A vacuum pump travels with its 450 mm inlet facing up. The inlet needs a dust cover, which the user removes before the pump is evacuated.

- Inlet flange: 450 mm outside, 21 mm thick, twelve 13 mm holes on 420 mm. The O-ring in its face stands 1.5 mm proud and need not seal here.
- Ten holes take M12 bolts. The two at opposite ends of a diameter take M12 × 40 bolts from below, over 2.5 mm washers, into lifting eye nuts on top of the cover. The eyes lift 70 kg and need at least 12 mm of thread.
- A wire net lies 2.8 mm below the flange face. A hand pressing on the middle with 100 N must not reach it.
- The cover must shed no dust or oil into the pump.
- 300 covers a year are needed.

No vacuum acts on this cover, so a flat sheet is enough. Its thickness is bounded from both sides.

A thick cover would take thread from the lifting eyes. With 2 mm, the M12 × 40 bolt keeps 40 − 2.5 − 21 − 2 = 14.5 mm in the eye nut. A thin one would bend onto the net. Taken as clamped at the bolt circle, 2 mm aluminium gives 100 × 210² / (16π × 52,400) = 1.7 mm under a 100 N push, short of the net at 2.8 mm. A 1 mm sheet would have an eighth of the bending stiffness.

The disc is 448 mm across, so its edge stays 1 mm inside the flange's. All twelve holes are 13 mm, matching the flange. 5052-H32 needs no paint that could flake into the pump. Laser cutting makes outline and holes in one operation without a tool, and the sheet is then cleaned for vacuum.

The part in OpenSCAD (millimetres):

```openscad
// Inlet blank. A dust cover for transport; it comes off before the pump is evacuated.

$fn = 96;

eps = 0.01;

// Inlet bolts, M12, JIS B 2290 VG350
bolt_clear = 13;
bolt_circle = 420;
bolt_count = 12;
bolt_start = -15;

blank_d = 448;
blank_t = 2;

module clear_holes() {
    for (k = [0 : bolt_count - 1])
        rotate([0, 0, bolt_start + k * 360 / bolt_count])
            translate([bolt_circle / 2, 0, -eps])
                cylinder(d = bolt_clear, h = blank_t + 2 * eps);
}

difference() {
    cylinder(d = blank_d, h = blank_t, $fn = 360);
    clear_holes();
}
```
